- Keeps the copper wires of a 460 V three-phase motor off the iron of the stator slot they lie in.
- The slot, measured outward from the stator's bore: 7.6 mm wide at 2 mm, widening evenly to 12 mm at 19 mm. The iron is 110 mm long, with sharp punched ends.
- Wires are drawn in from the bore side, after this part is in place. A wedge 7.6 mm wide then closes the slot, between 2 and 3 mm from the bore.
- The end turns begin 6 mm beyond the iron.
- Every square millimetre taken from the slot is lost to copper.
- Surroundings: helium and compressor oil; a switch on the pump's shell stops the motor at 110 °C. Varnish later soaks the whole winding.
- 24 per motor, 36,000 a year.

What is needed is a thin insulating wall on three sides of the slot, open where the wires come in.

I use 0.25 mm polyester film, cut flat and creased hot over a form, so that it keeps its U shape while the coils are drawn in. At 36,000 a year two creases are quick to make. How the film ages in hot oil has to be tested.

- **Section:** the legs follow the slot's flare and end 3 mm from the bore, right behind the wedge. The wedge is wider than the gap between the legs, so it overlaps their edges and closes the insulation.
- **Thickness:** the film takes about 43.5 × 0.25 = 11 mm² of the 159 mm² behind the wedge, or 7%.
- **Length:** 120 mm, so 5 mm stands out at each end. The wires then leave the slot without touching the sharp edge of the iron, and 1 mm remains before the end turns.

CAD program (CadQuery, mm):

```python
"""Slot liner. The stator's bore on x = 0."""

from math import atan2, cos, hypot, sin
import cadquery as cq

STACK_L = 110
SLOT_MOUTH = (2, 3.8)
SLOT_BACK = (19, 6)
LINER_T = 0.25
LINER_OUT = 5
WEDGE_T = 1


def strip(t):
    """The section of the bent strip, its corners still sharp and its ends square to the slot's sides."""
    (near, narrow), (far, wide) = SLOT_MOUTH, SLOT_BACK
    lean = atan2(wide - narrow, far - near)
    dx, dy = t / 2 * sin(lean), t / 2 * cos(lean)
    x, y = slot_corners(t / 2, WEDGE_T)[-1]
    outside = [(x - dx, -y - dy), *slot_corners(0)[1:3], (x - dx, y + dy)]
    inside = [(x + dx, -y + dy), *slot_corners(t)[1:3], (x + dx, y - dy)]
    return outside + inside[::-1]


def slot_corners(less, wedge=0):
    (near, narrow), (far, wide) = SLOT_MOUTH, SLOT_BACK
    flare = (wide - narrow) / (far - near)
    half = [(x, narrow + flare * (x - near) - less * hypot(1, flare)) for x in (near + wedge, far - less)]
    return [(x, -y) for x, y in half] + half[::-1]


# the inside radius is one thickness
liner = (
    cq.Workplane("XY")
    .polyline(strip(LINER_T))
    .close()
    .extrude(STACK_L + 2 * LINER_OUT)
    .edges("|Z and >>X[-2]")
    .fillet(LINER_T)
    .edges("|Z and >X")
    .fillet(2 * LINER_T)
)

result = liner
```
